To spread its grip over large panes, a glass lifter has four removable arms, each with a suction cup near its outer end. From the arm's inner end, a 40 mm square spigot is welded inside over the first 101 mm, and the cup's 12 mm pin crosses at 399.5 mm with 1 kN on it; the cup's fork is 56 mm clear and has a 4 mm rubber washer, squeezed to 3 mm, on each side, and the cup may rock until the fork's floor, 36.5 mm from the pin, meets the arm up to 90 mm either side of it. The spigot's free end slides into a socket on the frame, whose end face lies 0.5 mm from the arm's. Fitters lift the arms by hand, and 1,200 are needed a year.

Fork and spigot between them point to one section: 50 mm square outside, a little over 40 inside. Stock tube with a 4.5 mm wall gives 41 mm, so the spigot slips in with 1 mm of play. The weld seam inside such tube can stand that high or higher and would keep the spigot out, so it is broached off over the first 105 mm, 4 mm past the spigot's end. The broach cuts flush with the wall and no deeper: the bore stays 41 mm, as the model draws it, and the spigot can still lie against one side wall for welding. In S355 the arm weighs about 3.1 kg, easy to lift with one hand.

It is cut square at 510 mm. That leaves 110 mm beyond the cup's pin, and the fork's floor needs 90 of it as its stop when the cup rocks.

The pin's hole is 12.3 mm. Near the inner end, 12 mm holes at 30 and 75 mm go through both side walls. The spigot is plug-welded through them and dressed flush, so no bead stands in the way at the end face.

Where the spigot ends, 1 kN × 298 mm is about 300 N m, or 28 MPa.

The model, in CadQuery:

```python
"""Arm."""

import cadquery as cq

TUBE = 50
TUBE_WALL, TUBE_R = 4.5, 6
CUP_PITCH = 560
SOCKET_END, ARM_L = 160, 510
ARM_START = SOCKET_END + 0.5
PIN_HOLE = 12.3
PLUG_WELD_D, PLUG_WELDS = 12, (30, 75)  # holes that the spigot is welded through


def sawn_tube(size, wall, radius, start, end):
    """Square tube along x."""
    plane = cq.Workplane("YZ", origin=(start, 0, 0))
    bore = size - 2 * wall
    outside = plane.rect(size, size).extrude(end - start).edges("|X").fillet(radius)
    inside = plane.rect(bore, bore).extrude(end - start).edges("|X").fillet(radius - wall)
    return outside.cut(inside)


def cross_holes(d, places):
    return (
        cq.Workplane("XZ")
        .pushPoints([(x, 0) for x in places])
        .circle(d / 2)
        .extrude(TUBE, both=True)
    )


ARM_CUT = (TUBE, TUBE_WALL, TUBE_R, 0, ARM_L)  # the seam inside is broached off flush over the first 105, for the spigot

arm = (
    sawn_tube(*ARM_CUT)
    .cut(cross_holes(PIN_HOLE, [CUP_PITCH - ARM_START]))
    .cut(cross_holes(PLUG_WELD_D, PLUG_WELDS))
)

result = arm
```
